The basket catches leaves and sand in a pool robot and is lifted out by the owner. It should hold 1.4 litres and stop dirt of 200 µm, at a flow of 3.2 l/s that enters from below and leaves through the walls.

Datum: the basket's middle in plan, at its seat; x runs to the tail. The inlet is 25 x 170 mm, centred at x -7.5. Round it stands a tapered collar, 30 x 175 mm outside at its foot and 6 mm high, over which the basket drops. A rubber flap, held by five 3.4 mm pegs at 38 mm pitch made for a 2 mm wall, must shut the way in at least 25 mm above the seat. A separate lid closes the top and hooks under a rim that is 210 mm across and 2.5 mm thick.

Room: x ±44, y ±118, height 130. Up to 10 mm above the seat, guide ribs on the chassis narrow it to x ±37.5, y ±100.5; ramps on top of them lead the basket's foot to the collar. Full and wet it weighs about 2 kg. Chlorinated water, sun, rough rinsing; 30,000 a year.

Rinsing and knocking against a pool's edge suit PP, which is tough and stands up to pool water. The frame is injection moulded round four panels of 180 µm nylon mesh, 0.3 mm thick. Moulding over the cloth by 3 mm on every side leaves no gap and needs no glue.

The body is 78 x 204 mm and 125 mm high with 2 mm walls, and holds about 1.6 litres. Each long wall has eight windows and each end wall two, with 6 mm bars between them to support the mesh. Together they open about 410 cm², so the water passes at some 8 cm/s.

A throat rises 29 mm above the seat, so dirt can settle beside it and not only on the flap. Its foot clears the collar by 0.4 mm and is bevelled, to find the collar when the basket is dropped in. The five peg holes run along the throat's front edge.

All walls taper by 1°, which frees the basket from both its mould's core and the robot. The windows face sideways, so the mould also needs a slide on each of its four sides.

CAD program (build123d, mm):

```python
"""Filter basket. x and y run from its middle in plan; its seat is at z = 21."""

from math import atan2, cos, radians, sin, tan
from build123d import *

WALL = 2.5
DRAFT = 0.7
INLET_X = 74.5
INLET_W = 25
INLET_L = 170
BASKET_X, BASKET_L, BASKET_W, BASKET_Z0, BASKET_Z1, BASKET_WALL = 82, 78, 204, 21, 146, 2
THROAT_TOP, MESH_T = 50, 0.3


def slope(angle):
    return tan(radians(angle))


def polar(r, angle, centre=(0, 0)):
    return centre[0] + r * cos(radians(angle)), centre[1] + r * sin(radians(angle))


def outline(corners, grow=0):
    """A face through (x, y, corner radius) points that run anticlockwise, grown outward by grow."""
    points = [Vector(c[0], c[1]) for c in corners]
    bends = []
    for k, corner in enumerate(corners):
        come, go = (points[k] - points[k - 1]).normalized(), (points[(k + 1) % len(points)] - points[k]).normalized()
        turn = atan2(come.cross(go).Z, come.dot(go))
        out = Vector(come.Y + go.Y, -come.X - go.X).normalized()
        tip = points[k] + out * (grow / cos(turn / 2))
        if len(corner) < 3 or not corner[2]:
            bends.append([tip])
            continue
        hand = 1 if turn > 0 else -1
        r = max(corner[2] + hand * grow, 0.3)
        run = r * tan(abs(turn) / 2)
        bends.append([tip - come * run, tip - out * (hand * r * (1 / cos(turn / 2) - 1)), tip + go * run])
    edges = []
    for bend, after in zip(bends, bends[1:] + bends[:1]):
        edges += [Edge.make_three_point_arc(*bend)] if len(bend) == 3 else []
        edges.append(Edge.make_line(bend[-1], after[0]))
    return Face(Wire(edges))


def rect(x0, x1, y0, y1, r=0):
    (x0, x1), (y0, y1) = sorted((x0, x1)), sorted((y0, y1))
    return [(x0, y0, r), (x1, y0, r), (x1, y1, r), (x0, y1, r)]


def between(faces, heights, on=Plane.XY):
    return Solid.make_loft([on.offset(h).location * f.outer_wire() for f, h in zip(faces, heights)], ruled=True)


def pad(corners, z0, z1, draft=0, grow=0, on=Plane.XY, mode=Mode.ADD):
    """An outline extruded from z0 to z1; it narrows toward z1 by its draft."""
    if draft:
        add(between([outline(corners, grow), outline(corners, grow - abs(z1 - z0) * slope(draft))], (z0, z1), on), mode=mode)
    else:
        add(Solid.extrude(on.offset(z0).location * outline(corners, grow), on.z_dir * (z1 - z0)), mode=mode)


def pocket(corners, z0, z1, draft=0, grow=0, on=Plane.XY):
    pad(corners, z0, z1, draft, grow, on, Mode.SUBTRACT)


def turned(profile, on=Plane.XY, mode=Mode.ADD):
    """A (radius, height, corner radius) profile revolved about the plane's normal."""
    add(on.location * Solid.revolve(Plane.XZ.location * outline(profile), 360, Axis.Z), mode=mode)


def boss(d, z0, z1, draft=DRAFT, on=Plane.XY, mode=Mode.ADD):
    """A round post, d across at z0, that narrows toward z1."""
    turned([(0, z0), (d / 2, z0), (d / 2 - abs(z1 - z0) * slope(draft), z1), (0, z1)], on, mode)


def bore(d, z0, z1, draft=0, on=Plane.XY):
    boss(d, z0, z1, draft, on, Mode.SUBTRACT)


PEG_D = 3.4
BASKET_PLAN = rect(-BASKET_L / 2, BASKET_L / 2, -BASKET_W / 2, BASKET_W / 2, 8)
BASKET_DRAFT = 1
BASKET_RIM = 3
MESH_H, MESH_Z, LONG_MESH, END_MESH, MESH_LAP = 112, 84, 182, 54, 3
THROAT_X = INLET_X - BASKET_X
FLAP_X, THROAT_PEGS = THROAT_X - INLET_W / 2 + 0.7, [k * 38 for k in range(-2, 3)]


def basket_wall(turn):
    """The inner face of the wall that looks toward turn; its z points outward and its y up."""
    half = (BASKET_W if turn % 180 else BASKET_L) / 2 - BASKET_WALL - (BASKET_Z1 - MESH_Z) * slope(BASKET_DRAFT)
    return Plane((*polar(half, turn), MESH_Z), x_dir=(*polar(1, turn + 90), 0), z_dir=(*polar(1, turn), -slope(BASKET_DRAFT)))


def mesh_outline(wide, high):
    return rect(-wide / 2, wide / 2, -high / 2, high / 2, 2)


def mesh_width(turn):
    return END_MESH if turn % 180 else LONG_MESH


def windows(wide, high, columns, rows, z0, z1, on=Plane.XY):
    """Openings in a frame, with bars of 6 between them."""
    w, h = ((size - 2 * MESH_LAP + 6) / n for size, n in ((wide, columns), (high, rows)))
    spots = [((i - (columns - 1) / 2) * w, (j - (rows - 1) / 2) * h) for i in range(columns) for j in range(rows)]
    add([Solid.extrude(on.offset(z0).location * outline(rect(x - w / 2 + 3, x + w / 2 - 3, y - h / 2 + 3, y + h / 2 - 3, 3)), on.z_dir * (z1 - z0)) for x, y in spots], mode=Mode.SUBTRACT)


def throat_outline():
    return rect(THROAT_X - INLET_W / 2, THROAT_X + INLET_W / 2, -INLET_L / 2, INLET_L / 2, 3)


with BuildPart() as basket:
    pad(BASKET_PLAN, BASKET_Z1, BASKET_Z0, BASKET_DRAFT)
    pad(BASKET_PLAN, BASKET_Z1, BASKET_Z1 - WALL, grow=BASKET_RIM)
    pocket(BASKET_PLAN, BASKET_Z1, BASKET_Z0 + BASKET_WALL, BASKET_DRAFT, grow=-BASKET_WALL)
    pad(throat_outline(), BASKET_Z0, THROAT_TOP, 1, grow=WALL + 0.4 + BASKET_WALL)
    pocket(throat_outline(), BASKET_Z0, THROAT_TOP - BASKET_WALL, 1, grow=WALL + 0.4)
    pocket(throat_outline(), BASKET_Z0, BASKET_Z0 + 1.5, 35, grow=WALL + 1.4)
    pocket(rect(FLAP_X + 3.9, THROAT_X + INLET_W / 2, 2 - INLET_L / 2, INLET_L / 2 - 2, 3), THROAT_TOP - BASKET_WALL, THROAT_TOP)
    with Locations(*[(FLAP_X, y) for y in THROAT_PEGS]):
        bore(PEG_D, THROAT_TOP - BASKET_WALL, THROAT_TOP)
    for turn in range(0, 360, 90):
        wide = mesh_width(turn)
        pocket(mesh_outline(wide, MESH_H), -0.5, MESH_T, on=basket_wall(turn))
        windows(wide, MESH_H, 1 if turn % 180 else 4, 2, 0, BASKET_WALL + 1, basket_wall(turn))

result = basket.solid()
```
